- Foot of a stack of seals and spacers in an air valve's bore.
- Datum: the middle plane of the first seal; + points out of the stack, toward the foot.
- At +3 mm the 29 mm bore steps to a 27 mm shoulder. A piston comes as near as +5 mm.
- The neighbouring spacer, on the - side, has a 26.7 mm socket with its floor at -1.4 mm.
- Between the two sit a 26 x 1.5 O-ring against the bore, and a spool seal 19.8 x 24.3, 1 thick, with wings 2.6 across at diameters 21.9 to 23.7. It needs 7% squeeze on a 20 mm spool.
- Carries 554 N onto the shoulder. A fitter's drift must be able to push the stack out from this side.
- 16 bar, -25 to 70 °C; 8,000 a year.

I make this a plain revolved ring in PPS-GF40, which keeps its length under load and heat.

- Its tongue is 24.2 inside and 26.6 outside and ends at -1.4 on the socket's floor. It forms the floor of both seal grooves: 2.1 of room for the 2.25 spool seal, and 1.2 for the O-ring.
- A lip starting 0.55 from the datum hooks one wing of the spool seal.
- The 28.8 flange stands on the shoulder from 27 outward, 79 mm². At 554 N that is 7 MPa.
- A hub reaches +4 inside the shoulder's bore, where a drift can find it. It stays 1 clear of the piston.
- The 20.4 bore clears the spool by 0.2.

The mould parts at the flange's back, and a pin gate on the hub's end marks a face that touches nothing.

The model, in CadQuery:

```python
"""End ring."""

import cadquery as cq

CAGE_ID, LIP_OD, TONGUE_ID, TONGUE_OD, SOCKET_D, CAGE_OD = 20.4, 21.8, 24.2, 26.6, 26.7, 28.8
LIP_GAP = 0.55
RING_GAP = 0.95
TONGUE_H = 1.4
CAGE_RIM = 2.3
END_RING_H = 3
GROOVE_R = 0.2
RING_HUB_H = 1  # on the end ring; leaves 1 between its gate and the piston at full stroke


def seal_seat(tongue, *back):
    """Section of a ring beside a pair of seals, with a lip that hooks the spool seal's wing.
    One ring's tongue is the whole floor of both grooves, and ends in the next ring's socket."""
    if tongue:
        joint = [(TONGUE_ID / 2, TONGUE_H), (TONGUE_ID / 2, -TONGUE_H), (TONGUE_OD / 2, -TONGUE_H), (TONGUE_OD / 2, RING_GAP)]
    else:
        joint = [(SOCKET_D / 2, TONGUE_H), (SOCKET_D / 2, RING_GAP)]
    start = (CAGE_ID / 2, LIP_GAP)
    points = [start, (LIP_OD / 2, LIP_GAP), (LIP_OD / 2, TONGUE_H), *joint, (CAGE_OD / 2, RING_GAP), *back, start]
    grooves = cq.selectors.BoxSelector((0, -2 * TONGUE_H, -1), (CAGE_OD / 2 - GROOVE_R, CAGE_RIM - GROOVE_R, 1))
    return cq.Sketch().polygon(points).vertices(grooves).fillet(GROOVE_R).reset()


hub_h = END_RING_H + RING_HUB_H
section = seal_seat(True, (CAGE_OD / 2, END_RING_H), (TONGUE_OD / 2, END_RING_H), (TONGUE_ID / 2, hub_h), (CAGE_ID / 2, hub_h))
ring = cq.Workplane("XZ").placeSketch(section).revolve(360, (0, 0, 0), (0, 1, 0))

result = ring
```
